- The inner half of a toy catapult's two-piece arm. Its short tail is struck to make the arm swing.
- Datum: the axle's centre line, x toward the cup.
- Hub under the strip from x = -12.5 to 12.5, with a round-ended tongue 12 x 5 mm and 3 mm high, centred on x = 0.
- The tail must end at x = -25 and runs in a channel 18 mm wide.
- Outer strip: lies on top, 15 mm wide, and starts 10.5 mm before its 5 mm joining pin. The pin sits at x = 32.5; the child must be able to move it outward in steps, by about 50 mm in all.
- An elastic band binds both strips at x = 118.
- At rest the strip's underside lies on a roller 20 mm thick, which it touches at x = 63.4.
- Load: up to 25 N on the tail's end, resisted by the cup's inertia 200 to 250 mm out.
- Quantity 20,000 a year.

A slim strip in bending decides this piece. I rout it from 3 mm plywood with the face grain lengthwise, since three-ply is far weaker across it. It is 15 mm wide, to match the outer strip and to leave 1.5 mm on each side in the channel.

It runs from x = -25, the tail, to x = 122, just past the elastic. An opening of 12.2 x 5.2 mm takes the hub's tongue and so sets the tail's length. The hub backs the strip up where this opening weakens it.

Four 5.4 mm holes start at x = 32.5 and follow at 17.5 mm, which moves the outer strip by up to 52.5 mm.

The tail's load makes 25 x 25 = 625 N mm at the axle. The worst place is the first hole, with 9.6 mm of wood. The outer strip does not help there even when it is close in, since its inner end is free. With the cup at 200 mm the hole sees about 523 / (9.6 x 9 / 6) = 36 MPa, and at the longest setting 38 MPa. That, and the blow of landing, need a test.

The part in FreeCAD (millimetres):

```python
"""Lower strip. x = 0 is at the axle; z = 0 is the strip's underside, 5 mm above the axle's centre line."""

import FreeCAD as App
import Part
from FreeCAD import Vector

PLY = 3
RUNNING_HOLE = 5.4
SLOT_PLAY = 0.1  # all round the hub's tongue, which is glued in
ARM_WIDTH = 15
ARM_TAIL = 25
BLOCK_TENON = (12, 5)  # it sets the block in the lower strip, and so the tail's length
LOWER_END = 122
ARM_PIN_AT, ARM_HOLE_PITCH, ARM_HOLES = 32.5, 17.5, 4  # the third hole lies over the roller: there the pin goes in from below, and its head is the rest


def slot(length, width):
    r = width / 2
    x = length / 2 - r
    edges = [
        Part.LineSegment(Vector(-x, -r, 0), Vector(x, -r, 0)).toShape(),
        Part.Arc(Vector(x, -r, 0), Vector(x + r, 0, 0), Vector(x, r, 0)).toShape(),
        Part.LineSegment(Vector(x, r, 0), Vector(-x, r, 0)).toShape(),
        Part.Arc(Vector(-x, r, 0), Vector(-x - r, 0, 0), Vector(-x, -r, 0)).toShape(),
    ]
    return Part.Face(Part.Wire(edges)).extrude(Vector(0, 0, PLY))


def strip(start, end, holes, cuts=()):
    piece = Part.makeBox(end - start, ARM_WIDTH, PLY, Vector(start, -ARM_WIDTH / 2, 0))
    corners = [e for e in piece.Edges if e.BoundBox.ZLength > PLY / 2]
    piece = piece.makeFillet(0.5, corners)
    drilled = [Part.makeCylinder(RUNNING_HOLE / 2, PLY, Vector(s, 0, 0)) for s in holes]
    return piece.cut(list(cuts) + drilled)


for_block = slot(*[size + 2 * SLOT_PLAY for size in BLOCK_TENON])

result = strip(-ARM_TAIL, LOWER_END, [ARM_PIN_AT + k * ARM_HOLE_PITCH for k in range(ARM_HOLES)], [for_block])
Part.show(result)
```
